Where a heat sink closes a window in the 2 mm back of an outdoor electronics case, this part keeps water out of the joint. The sink's face, which reaches 85 °C, has a groove 6 mm wide and 3.4 mm deep whose middle line is a rectangle of 326 × 208 mm with 12 mm corner radii, and the case's back lies metal to metal on that face. Sixteen M4 screws stand inside the groove on a rectangle of 306 × 184 mm about the same centre, 76.5 mm apart across and 46 mm apart in height, and the seal must not bow the sheet between them; 50,000 are needed a year.

A thin sheet back can't bear the force of a solid rubber cord, so the seal is a soft sponge. Closed-cell silicone keeps its spring at 85 °C.

The ring is 5 mm thick in a groove 3.4 mm deep, so it is squeezed by 1.6 mm, or 32%. At an estimated 0.5 N per mm, its 1047 mm of length pushes with about 524 N, or 33 N a screw. It is 5 mm wide, which leaves 0.5 mm at each side of the groove, so it drops in without stretching and has some room to spread. It follows the groove's middle line, with corner radii of 9.5 mm inside and 14.5 mm outside. Cutting it as one closed ring from sheet leaves no glued joint to leak.

The model, in CadQuery:

```python
"""Sink gasket."""

import cadquery as cq

GROOVE = (326, 208)
GROOVE_R = 12
SINK_GASKET_W, SINK_GASKET_T = 5, 5  # sponge, squeezed 32% by 0.5 N a mm, under which the back stays flat


def rounded_block(grow):
    return (
        cq.Workplane("XY")
        .rect(GROOVE[0] + grow, GROOVE[1] + grow)
        .extrude(SINK_GASKET_T)
        .edges("|Z")
        .fillet(GROOVE_R + grow / 2)
    )


def gasket_ring(width):
    return rounded_block(width).cut(rounded_block(-width))


result = gasket_ring(SINK_GASKET_W)
```
